Design the bare board, outline and drilling, that joins a BBC micro:bit to a toy car's servos and cells. View it from its parts side. Origin at the micro:bit's middle contact hole, x away from its contact edge, y across.

- Micro:bit: 51.6 mm wide, contact edge at x = -6.5. Contact holes at y = 0, ±11.43 and ±21.59. It lies 2.1 mm behind this board; its deeper parts start at x = 27.9.
- Five solder nuts on those holes, spigots 4.09 mm across and 1.53 mm long.
- Three right-angle headers: three 0.64 mm square pins at 2.54 mm pitch, tips 10.04 mm beyond the tails. Two face +y, side by side, for 7.8 mm wide plugs; one faces -y.
- Battery socket, 5.9 mm wide, mouth flush with the -y edge: two 0.5 mm square pins, 2 mm apart, 6.25 mm behind the mouth.
- Slide switch at the rear edge: two pegs 3 mm apart, for 0.9 mm holes.
- 2,000 a year.

The micro:bit fixes the front edge, the width and the five nut holes; the plugs settle the rest. The board is 1.6 mm FR4, routed and drilled by a circuit-board maker. That thickness hides the 1.53 mm nut spigots, which drop into 4.25 mm holes.

It is 31 mm long and ends at x = 24.5, so it stays 3.4 mm short of the micro:bit's deeper parts. That length still takes two headers side by side: their centres are 10.16 mm apart, which leaves 2.4 mm between 7.8 mm plugs.

The header tails lie 15.5 mm from the middle line. The pin tips then stop at 25.5 mm, just inside the edge at 25.8 mm. Square pins need holes larger than their diagonals: 1.0 mm for 0.91 mm on the headers, 0.75 mm for 0.71 mm on the socket.

The socket sits at x = 9.3 and the third header behind it at 19.46, with 3.4 mm between their bodies. The switch pegs are 2.1 mm from the rear edge. Corners have a 3 mm radius.

CAD program (CadQuery, mm):

```python
"""Breakout. Parts side up; in the car it is turned over about x."""

import cadquery as cq

PCB, PCB_W, PCB_CORNER, PCB_FRONT = 1.6, 51.6, 3, 6.5
FINGER_PITCH = 1.27
RING_Y = [n * FINGER_PITCH for n in (17, 9, 0, -9, -17)]  # GND, 3V, P2, P1, P0, with the parts side up
PH_PITCH = 2
SOCKET_PINS = 6.25
SOCKET_HOLE = 0.75
BREAKOUT_L = 31
NUT_HOLE = 4.25
PITCH = 2.54
PIN_HOLE = 1
HEADER_X, HEADER_Y = 9.3, 15.5
HEADERS = {"P0": (HEADER_X + 4 * PITCH, 1), "P1": (HEADER_X, -1), "P2": (HEADER_X + 4 * PITCH, -1)}  # x, and the side it faces: 1 for -y, -1 for +y
SWITCH_X, SWITCH_Y, SWITCH_PEGS, PEG_HOLE = BREAKOUT_L - PCB_FRONT - 2.1, -8, 3, 0.9  # at the rear edge
SOCKET_X = HEADER_X  # the battery socket, in the edge under button A


def header_pins(name):
    """Ground, supply and signal of a header, on the breakout as it lies with its parts up."""
    x, side = HEADERS[name]
    return [(x - side * n * PITCH, -side * HEADER_Y) for n in (-1, 0, 1)]


SOCKET_PADS = [(SOCKET_X + n * PH_PITCH / 2, SOCKET_PINS - PCB_W / 2) for n in (-1, 1)]  # plus and minus

board = (
    cq.Workplane("XY")
    .box(BREAKOUT_L, PCB_W, PCB, centered=(False, True, False))
    .translate((-PCB_FRONT, 0, 0))
    .edges("|Z")
    .fillet(PCB_CORNER)
)
holes = (
    cq.Workplane("XY")
    .pushPoints([(0, y) for y in RING_Y])
    .circle(NUT_HOLE / 2)
    .extrude(PCB)
    .pushPoints([pin for name in HEADERS for pin in header_pins(name)])
    .circle(PIN_HOLE / 2)
    .extrude(PCB)
    .pushPoints(SOCKET_PADS)
    .circle(SOCKET_HOLE / 2)
    .extrude(PCB)
    .pushPoints([(SWITCH_X, SWITCH_Y + n * SWITCH_PEGS / 2) for n in (-1, 1)])
    .circle(PEG_HOLE / 2)
    .extrude(PCB)
)

result = board.cut(holes)
```
